We need the outline and drilling of a circuit board that stands upright in a robot's chest, 20 a year. Datum: middle of the chest's underside; x left, z up, in mm. It goes in from behind.

Posts with screws of 2.2 are at (±40, 7.5) and (±37, 60). Two plain posts, 5.2 across, back the board at (±16, 26) against the push of its plugs, so no pin may come through there. The chest is 106.8 wide inside. Keep clear of pillars beyond x ±44.5 below z 10.5, pillars above z 65.5, and ribs on the left that reach in to x 44.6 between z 17.5 and 28.5. The neck's housing fills x ±12.7 above z 59.5, its servo x ±10 above z 42.8.

It carries a header for 20 three-pin servo plugs at 2.54 pitch and a controller centred at (13, 23), with pin rows of 2 x 21 and 2 x 16. It also takes an 11-pin converter, 15 x 30.5, a charging socket whose rear terminal is at (45, 51.3), a two-pin switch plug, a fuse, two capacitors and the battery's two wires.

The parts need more area than a plain rectangle between the obstacles gives, so the outline follows them. The middle is 88 mm wide from z 3.5 to 64. It passes the lower pillars with 0.5 mm and the left ribs with 0.6 mm.

Two wings widen it to x ±52. The right one, from z 17 to 52, takes the converter. The left one starts at z 33, above the ribs, because the board must pass them on its way in; it takes the charging socket.

A notch 29 mm wide from z 42.3 upward clears the neck's housing by 1.8 mm a side and the servo's underside by 0.5 mm.

The header for the servo plugs stands in one column at x -24, beside the controller. Mounting holes are 2.7 mm. The charging socket's flat terminals get slots, all other pins get round holes.

It is 1.6 mm FR4, routed and drilled by a board supplier, with the outline's corners rounded by 1.5 mm.

CAD program (CadQuery, mm):

```python
"""Servo board, drawn flat as seen from behind: x is the brief's -x, y the brief's z, and z = 0 the front face, which rests on the posts. The constants keep the brief's x and z."""

import cadquery as cq

PITCH = 2.54
PIN_HOLE = 1
BOARD_T = 1.6
BOARD_W = 88
BOARD_LOW = 3.5
BOARD_TOP = 64
BOARD_R = 1.5
NOTCH_W = 29
NOTCH_Z = 42.3
WING_X, CONVERTER_WING, CHARGE_WING = 52, (17, 52), (33, BOARD_TOP)
BOARD_SCREWS, BOARD_HOLE = [(s * x, z) for s in (-1, 1) for x, z in ((40, 7.5), (37, 60))], 2.7
CHANNELS = 20
HEADER_X = -24
HEADER_Z = 10
MEGA_X = 13
MEGA_Z = 23
MEGA_ROW = 6.5 * PITCH
MEGA_STRIPS = {"long": (21, 0, MEGA_ROW), "short": (16, -2.5 * PITCH, -MEGA_ROW)}  # pins a row, x and z from the controller's middle
CONVERTER_AT = (-42, 34.5)
CONVERTER_PINS = 11
CONVERTER_HOLE = 1.3
CONVERTER_ROW = 6
XH_AT = (-37.4, 53.9)
XH_PITCH = 2.5
XH_HOLE = 1
JACK_AT = (45, 51.3)
JACK_SLOT = (2.8, 1)
PIGTAIL_AT, PIGTAIL_PITCH, PIGTAIL_HOLE = (17.5, 54), 6, 2.15  # the battery's lead
FUSE_AT, FUSE_PITCH, FUSE_HOLE, CAPS_AT, CAP_PITCH, CAP_HOLE = (24, 53.5), (3.4, 9.92), 1.8, [(x, HEADER_Z + 4.5 * PITCH) for x in (-6, 6)], 3.5, 0.8
DC_SOCKET_SLEEVE = 6  # from the charging socket's rear terminal up to its sleeve's terminal
DC_SOCKET_SIDE = [4.7, 3]  # from the rear terminal to that of the socket's own switch contact: left, up


def pins(columns, rows, at=(0, 0), pitch=(PITCH, PITCH)):
    return [(at[0] + (i - (columns - 1) / 2) * pitch[0], at[1] + (j - (rows - 1) / 2) * pitch[1]) for j in range(rows) for i in range(columns)]


HEADER_AT = (-HEADER_X, HEADER_Z + (CHANNELS - 1) * PITCH / 2)
SOCKET_AT = {name: (-MEGA_X - x, MEGA_Z + z) for name, (count, x, z) in MEGA_STRIPS.items()}


def on_board(at):
    return -at[0], at[1]


CONVERTER_PINS_AT = (CONVERTER_ROW - CONVERTER_AT[0], CONVERTER_AT[1])

outline = [
    (-BOARD_W / 2, BOARD_LOW),
    (BOARD_W / 2, BOARD_LOW),
    (BOARD_W / 2, CONVERTER_WING[0]),
    (WING_X, CONVERTER_WING[0]),
    (WING_X, CONVERTER_WING[1]),
    (BOARD_W / 2, CONVERTER_WING[1]),
    (BOARD_W / 2, BOARD_TOP),
    (NOTCH_W / 2, BOARD_TOP),  # room for the neck's servo
    (NOTCH_W / 2, NOTCH_Z),
    (-NOTCH_W / 2, NOTCH_Z),
    (-NOTCH_W / 2, BOARD_TOP),
    (-WING_X, CHARGE_WING[1]),
    (-WING_X, CHARGE_WING[0]),
    (-BOARD_W / 2, CHARGE_WING[0]),
]
jack_x, jack_y = on_board(JACK_AT)

board = (
    cq.Workplane("XY")
    .polyline(outline)
    .close()
    .extrude(BOARD_T)
    .edges("|Z")
    .fillet(BOARD_R)
    .faces(">Z")
    .workplane(origin=(0, 0, BOARD_T))
    .pushPoints(BOARD_SCREWS)
    .hole(BOARD_HOLE)
    .pushPoints(pins(3, CHANNELS, HEADER_AT) + [p for name, (count, x, z) in MEGA_STRIPS.items() for p in pins(count, 2, SOCKET_AT[name])])
    .hole(PIN_HOLE)
    .pushPoints(pins(1, CONVERTER_PINS, CONVERTER_PINS_AT))
    .hole(CONVERTER_HOLE)
    .pushPoints(pins(2, 1, on_board(XH_AT), (XH_PITCH, 0)))
    .hole(XH_HOLE)
    .pushPoints([(jack_x, jack_y), (jack_x, jack_y + DC_SOCKET_SLEEVE)])
    .slot2D(*JACK_SLOT)
    .cutBlind(-BOARD_T)
    .pushPoints([(jack_x - DC_SOCKET_SIDE[0], jack_y + DC_SOCKET_SIDE[1])])
    .slot2D(*JACK_SLOT, 90)
    .cutBlind(-BOARD_T)
    .pushPoints(pins(1, 2, on_board(PIGTAIL_AT), (0, PIGTAIL_PITCH)))
    .hole(PIGTAIL_HOLE)
    .pushPoints(pins(2, 2, on_board(FUSE_AT), FUSE_PITCH))  # holder of a mini blade fuse
    .hole(FUSE_HOLE)
    .pushPoints([p for at in CAPS_AT for p in pins(2, 1, on_board(at), (CAP_PITCH, 0))])
    .hole(CAP_HOLE)
)

result = board
```
